- Face of the two keys that turn a laboratory instrument's plate table left and right.
- Datum: centre of the lower snap dome; x right, y up along the housing's face.
- Underneath: a bonded membrane switch, 0.4 mm thick, cut to this part's outline. Its second dome is at (0,27). The domes snap at 3 N and need up to 0.7 mm of travel.
- Seat: a flat sunk field in the housing. It ends at x = -28 and y = 76, with a corner of radius 52 between, and at about x = 35.
- The switch's tail enters the housing through a slot of 18 x 4 mm centred at (0,52), which must be covered.
- Pressed by gloved fingers up to 20 mm wide, and wiped with ethanol.
- Yearly need: 400.

A gloved finger must find each key and press a dome through a surface that wipes clean. A single film without gaps does this. It is PET, 0.3 mm thick, printed on its back while flat, where ethanol can't reach the ink, then embossed with the keys and cut to outline.

Each key is a round plateau 12 mm across, 0.7 mm above the film, which leaves room for the dome's travel. Its flank slopes at 45 degrees to a foot of 13.4 mm. A 20 mm fingertip centred on one key ends 10 mm short of the other's foot.

The hollow behind each key has the same slope, is 0.7 mm deep and measures 13.15 mm across at the film's back, which gives the flank the film's 0.3 mm. A hollow 13.76 mm across there would leave the flank only 0.085 mm thick, and the embossing tool would pinch the film through.

The film is 90 mm high, much more than two keys need, because it runs on upward over the tail's slot. Its upper left corner has a radius of 37 mm, to follow the rounded corner of the field; the closest gap there is about 2.7 mm. The other corners are rounded by 2 mm.

The part in CadQuery (millimetres):

```python
"""Rotation keypad. The origin is on the film's back, 19 mm below the centre of the lower dome."""

import cadquery as cq

KEY_D = 14
KEY_H = 0.7
FILM = 0.3
TURN_KEYS = [(0, 19), (0, 46)]


def key(inset):
    """Both embossed round keys, or with an inset the hollows behind them."""
    return (
        cq.Workplane("XY")
        .pushPoints(TURN_KEYS)
        .circle(KEY_D / 2 - 2**0.5 * inset)  # keeps the 45-degree flank as thick as the film
        .extrude(FILM + KEY_H - inset, taper=45)
    )


def turn_pad_outline():
    return (
        cq.Workplane("XY")
        .moveTo(-20, 55)
        .lineTo(-20, 0)
        .lineTo(22, 0)
        .lineTo(20, 90)
        .radiusArc((-20, 55), -37)
        .close()
    )


result = (
    turn_pad_outline()
    .extrude(FILM)
    .edges("|Z")
    .filter(lambda e: abs(e.Center().y - 55) > 1)
    .fillet(2)
    .union(key(0))
    .cut(key(FILM))
)
```
